Lower half of a telescopic left thigh: it slides in a channel and carries the knee drive. Datum: knee axis, x forward, y up, z outward from the channel's floor.

- Channel: 40.1 wide, lips 19 high; it is closed at 76 and open at 280 below the hip.
- At 235 below the hip an M8 clamp lever passes through, at 205 an 8 mm guide screw. At 200 a 6 mm spring pin comes through the front lip, 9.5 above the floor, and enters 6 deep.
- Hip to knee: 360 to 460, locked every 12.5.
- Knee reducer at z 12: pilot 86, ten M5 on a 96 circle; a 120 mm motor flange follows.
- Inner face: stop blocks, M8 at radius 61, at 123°, 139°, -33° and -49°; encoder head, M3 at x ±10, y 61; its 3 mm lead passes through at (35, 53).
- Cover: M4 at (±65.5, ±13.9).
- A steel M6 screw head on the rim, 74.5 out at 116°, trips a switch.

1,000 N along the thigh, from a foot at z -121: 133 N m sideways at the bar's middle. 150 N m in the walking plane. 30 a year.

Two jobs meet here: a flat flange for the reducer and a stiff bar for the channel. I mill both from one piece of 6061, so no joint sits at the knee.

The round head is 12 mm thick, with a 75 mm radius and flats. The bar is 40 x 24 mm, 5 mm higher than the lips, so the lever clamps the bar and not the channel. Its full thickness starts 61 mm from the axis, just outside the motor flange.

One 8.4 mm slot serves both lever and guide screw, and stops the travel just past the end settings. Nine blind holes of 6.2 mm in the front edge take the pin. Past its chamfer it bears over 5.5 mm: 1,000 / (5.96 x 5.5) = 31 MPa.

Slot and hole leave a section modulus of about 5,350 mm³, so 150 N m makes 28 MPa. Sideways the same section has about 2,950 mm³, so 133 N m adds 45 MPa. The 12 mm head just below the bar is strained most: counting only the bar's 40 mm of width, both moments make 133,000 / 960 + 150,000 / 3,200 = 185 MPa. 6061-T6 yields at 240 or more, so it holds. The last hole keeps 20 mm to the bar's end.

The model, in FreeCAD:

```python
"""Thigh slider left, from the knee's axis. The last step mirrors it: the finished part lies at z 0 to -24, so outward is -z."""

import math
import FreeCAD as App
import Part
from FreeCAD import Vector

LEFT, RIGHT = -1, 1
SIDES = (LEFT, RIGHT)
PITCH = {3: 0.5, 4: 0.7, 5: 0.8, 6: 1, 8: 1.25, 10: 1.5, 12: 1.75}
TAP_DRILL = {3: 2.5, 4: 3.3, 5: 4.2, 6: 5, 8: 6.8, 10: 8.5, 12: 10.2}
CLEAR = {3: 3.4, 4: 4.5, 5: 5.5, 6: 6.6, 8: 9, 10: 11}
LEAD_IN = 0.5


def both(*points):
    """The points and their mirror images in x."""
    return [(s * x, y) for x, y in points for s in SIDES]


def grid(dx, dy, x=0, y=0):
    return [(x + i * dx / 2, y + j * dy / 2) for i in SIDES for j in SIDES]


def polar(radius, angle):
    return radius * math.cos(math.radians(angle)), radius * math.sin(math.radians(angle))


def circle_of(count, diameter, start=0):
    return [polar(diameter / 2, start + 360 * k / count) for k in range(count)]


PLATE_T, HEAD_R, HEAD_FLAT = 12, 75, 70
GEAR_PILOT = 86
GEAR_BOLTS = circle_of(10, 96, 18)
READ_HEAD_SCREWS = both((10, 61))
COVER_BOSS_R = 67
KNEE_BOSS_ANGLE = 12
STOP_ANGLE = 48
OVERTRAVEL = 1
STOP_SCREWS = [polar(61, s * 8) for s in SIDES]
LINK_LIP = 19
SLIDER_W, SLIDER_T, SLIDER_L, LEVER_AT, GUIDE_SCREW_AT = 40, 24, 280, 235, 205
KNEE_BOSS_R = 61
LEG_LENGTHS = (360, 460)
THIGH_STEP = 12.5
SLIDE_ENDS = [length + s * 0.5 for s, length in zip(SIDES, LEG_LENGTHS)]  # just past the first and the last index hole
INDEX_AT = 200
INDEX_Z = LINK_LIP / 2
INDEX_HOLE = (6.2, 8)
KNEE_RANGE = (0, 90)
SENSING_ANGLE = 62
DOG_SEAT, DOG_ANGLE = HEAD_R - 0.5, SENSING_ANGLE + 92  # a steel screw head on the slider's rim comes within 1.5 of the limit switch's sensing head in the last 2 degrees of the knee's bend


def holes(part, d, z0, z1, points=((0, 0),), on=App.Placement()):
    rods = [Part.makeCylinder(d / 2, abs(z1 - z0), Vector(x, y, min(z0, z1))) for x, y in points]
    return part.cut([rod.transformed(on.toMatrix()) for rod in rods])


def blind_taps(part, size, mouth, end, points=((0, 0),), on=App.Placement()):
    """Threads from mouth to end, drilled two pitches deeper."""
    part = holes(part, size, mouth, end, points, on)
    return holes(part, TAP_DRILL[size], mouth, end + math.copysign(2 * PITCH[size], end - mouth), points, on)


def sink(part, d, outer, face):
    """A 90 degree cone from outer down to d, in a face that looks up."""
    deep = (outer - d) / 2
    return part.cut(Part.makeCone(d / 2, outer / 2, deep, Vector(0, 0, face - deep)))


def face_of(curves):
    return Part.Face(Part.Wire([curve.toShape() for curve in curves]))


def slot(part, y0, y1, width, z0, z1):
    """A slot along y that stops a pin 0.4 under its width at y0 and at y1."""
    r, low, high = width / 2, y0 + 0.2, y1 - 0.2
    outline = face_of([
        Part.Arc(Vector(-r, low, z0), Vector(0, low - r, z0), Vector(r, low, z0)),
        Part.LineSegment(Vector(r, low, z0), Vector(r, high, z0)),
        Part.Arc(Vector(r, high, z0), Vector(0, high + r, z0), Vector(-r, high, z0)),
        Part.LineSegment(Vector(-r, high, z0), Vector(-r, low, z0)),
    ])
    return part.cut(outline.extrude(Vector(0, 0, z1 - z0)))


ALONG_X = App.Placement(Vector(0, 0, 0), App.Rotation(Vector(0, 1, 0), Vector(0, 0, 1), Vector(1, 0, 0), "ZXY"))  # points are (y, z), depth is x


def boss_points(angle):
    return grid(*(2 * v for v in polar(COVER_BOSS_R, angle)))


def stop_angles(low, high):
    """Where the blocks stand whose buffers meet the link just past low and high, counted forward from straight down."""
    return [end + way * (OVERTRAVEL + STOP_ANGLE) - 90 for way, end in zip(SIDES, (low, high))]


def stop_screws(angles):
    turned = [App.Rotation(Vector(0, 0, 1), a).multVec(Vector(x, y, 0)) for a in angles for x, y in STOP_SCREWS]
    return [(p.x, p.y) for p in turned]


KNEE_STOPS = stop_angles(-KNEE_RANGE[1], KNEE_RANGE[0])
READ_HEAD_HOLE = (35, 53)


def joint_holes(part, boss_angle, stops):
    part = holes(part, GEAR_PILOT, 0, PLATE_T)
    part = sink(part, GEAR_PILOT, GEAR_PILOT + 2 * LEAD_IN, PLATE_T)
    part = holes(part, 5, 0, PLATE_T, GEAR_BOLTS)
    part = holes(part, CLEAR[8], 0, PLATE_T, stop_screws(stops))
    part = holes(part, 5.5, 0, PLATE_T, [READ_HEAD_HOLE])
    return holes(part, CLEAR[4], 0, PLATE_T, boss_points(boss_angle))


def leg_settings(pitch):
    shortest, longest = LEG_LENGTHS
    return [shortest + k * pitch for k in range(round((longest - shortest) / pitch) + 1)]


def outline_side(s, flat, corner, neck):
    """One side of the slider's outline, from the head's lower flat to the bar's end."""
    w = SLIDER_W / 2
    bulge = 1 - math.sqrt(0.5)
    return [
        Part.Arc(Vector(s * flat, -HEAD_FLAT, 0), Vector(s * HEAD_R, 0, 0), Vector(s * flat, HEAD_FLAT, 0)),
        Part.LineSegment(Vector(s * flat, HEAD_FLAT, 0), Vector(s * (w + neck), HEAD_FLAT, 0)),
        Part.Arc(
            Vector(s * (w + neck), HEAD_FLAT, 0),
            Vector(s * (w + neck * bulge), HEAD_FLAT + neck * bulge, 0),
            Vector(s * w, HEAD_FLAT + neck, 0),
        ),
        Part.LineSegment(Vector(s * w, HEAD_FLAT + neck, 0), Vector(s * w, SLIDER_L - corner, 0)),
        Part.Arc(
            Vector(s * w, SLIDER_L - corner, 0),
            Vector(s * (w - corner * bulge), SLIDER_L - corner * bulge, 0),
            Vector(s * (w - corner), SLIDER_L, 0),
        ),
    ]


def slider_outline(corner=5, neck=6.5):
    """The round head with a flat above and below, and the bar that grows out of it."""
    flat = math.sqrt(HEAD_R**2 - HEAD_FLAT**2)
    end = SLIDER_W / 2 - corner
    bottom = Part.LineSegment(Vector(-flat, -HEAD_FLAT, 0), Vector(flat, -HEAD_FLAT, 0))
    top = Part.LineSegment(Vector(end, SLIDER_L, 0), Vector(-end, SLIDER_L, 0))
    right = outline_side(RIGHT, flat, corner, neck)
    left = outline_side(LEFT, flat, corner, neck)
    return face_of([bottom] + right + [top] + left[::-1])


def slider_bar(thickness, root, pitch):
    """The head, and from root on the thicker bar that slides in a leg link, with its slot and index holes; z = 0 is the face that it runs on."""
    outline = slider_outline()
    bar = outline.extrude(Vector(0, 0, SLIDER_T)).common(root)
    part = outline.extrude(Vector(0, 0, thickness)).fuse(bar).removeSplitter()
    part = slot(part, SLIDE_ENDS[0] - LEVER_AT, SLIDE_ENDS[1] - GUIDE_SCREW_AT, 8.4, 0, SLIDER_T)
    return holes(part, INDEX_HOLE[0], SLIDER_W / 2, SLIDER_W / 2 - INDEX_HOLE[1], [(length - INDEX_AT, INDEX_Z) for length in leg_settings(pitch)], ALONG_X)


up, out = Vector(0, 0, 1), Vector(*polar(1, 270 - DOG_ANGLE), 0)
DOG = App.Placement(Vector(0, 0, PLATE_T / 2), App.Rotation(up, out.cross(up), out, "ZXY"))  # z points out of the rim

root = Part.makeBox(SLIDER_W + 10, SLIDER_L, SLIDER_T, Vector(-(SLIDER_W + 10) / 2, 0, 0))
root = root.cut(Part.makeCylinder(KNEE_BOSS_R, SLIDER_T))
slider = slider_bar(PLATE_T, root, THIGH_STEP)
slider = joint_holes(slider, KNEE_BOSS_ANGLE, KNEE_STOPS)
slider = blind_taps(slider, 3, 0, 10, READ_HEAD_SCREWS)
seat = Part.makeBox(2 * SLIDER_T, 18, 2, Vector(-SLIDER_T, -9, DOG_SEAT))
slider = slider.cut(seat.transformed(DOG.toMatrix()))
slider = blind_taps(slider, 6, DOG_SEAT, DOG_SEAT - 10, on=DOG)

result = slider.removeSplitter().mirror(Vector(0, 0, 0), Vector(0, 0, 1))
Part.show(result)
```
